Track arms on a pipe crawler are turned by a shaft, and this part keeps the arm's outer plate on the shaft's end. From the plate's outer face, the shaft ends 6 mm in, where the plate's inner face lies; it has four M3 threads, 7.8 mm deep, on a 12 mm circle, and the plate has matching clearance holes. It passes no torque. As the outermost point of the crawler it scrapes along concrete, and may take the full 422 N if the machine falls on its side. It may stand out by 15 mm at most, and 160 a year are needed.

Scraping on concrete decides the material: stainless 316 has no coating to lose and wears more slowly than the aluminium plate behind it. The cap is turned from bar, then drilled and counterbored on a mill, and the square hole in its middle is broached.

It is 20 mm across and 10 mm high. Four counterbores, 3 mm deep, put the M3 heads level with the end face. They leave 7 mm of steel under the heads, so an M3 x 20 screw passes cap and plate and still grips 7 mm in the shaft. Outside each counterbore about 1 mm of wall remains, so the diameter could hardly be smaller.

The edges have 0.5 mm chamfers. A 4.2 mm square hole runs through the middle, its flats facing the screws.

A fall on the side puts 422 N on the end face. Even on a tenth of the cap's 314 mm² that is only 13 MPa.

The model, in CadQuery:

```python
"""Pivot cap."""

import cadquery as cq

CLEARANCE = {2: 2.4, 2.5: 2.9, 3: 3.4, 4: 4.5, 5: 5.5, 6: 6.6}
CAP_HEAD = {2: 3.8, 2.5: 4.5, 3: 5.5, 4: 7, 5: 8.5}             # ISO 4762
CAP_D = 20
CAP_LENGTH = 10
CAP_PCD = 12
CAP_SQUARE = 4.2


def pivot_cap_blank(edge=0.5):
    return cq.Workplane("XY").circle(CAP_D / 2).extrude(CAP_LENGTH).faces("|Z").edges().chamfer(edge)


def make_pivot_cap():
    return (
        pivot_cap_blank()
        .faces(">Z").workplane()
        .polarArray(CAP_PCD / 2, 0, 360, 4)
        .cboreHole(CLEARANCE[3], round(CAP_HEAD[3] + 0.4, 1), 3)
        .faces(">Z").workplane()
        .rect(CAP_SQUARE, CAP_SQUARE)
        .cutThruAll()
    )


result = make_pivot_cap()
```
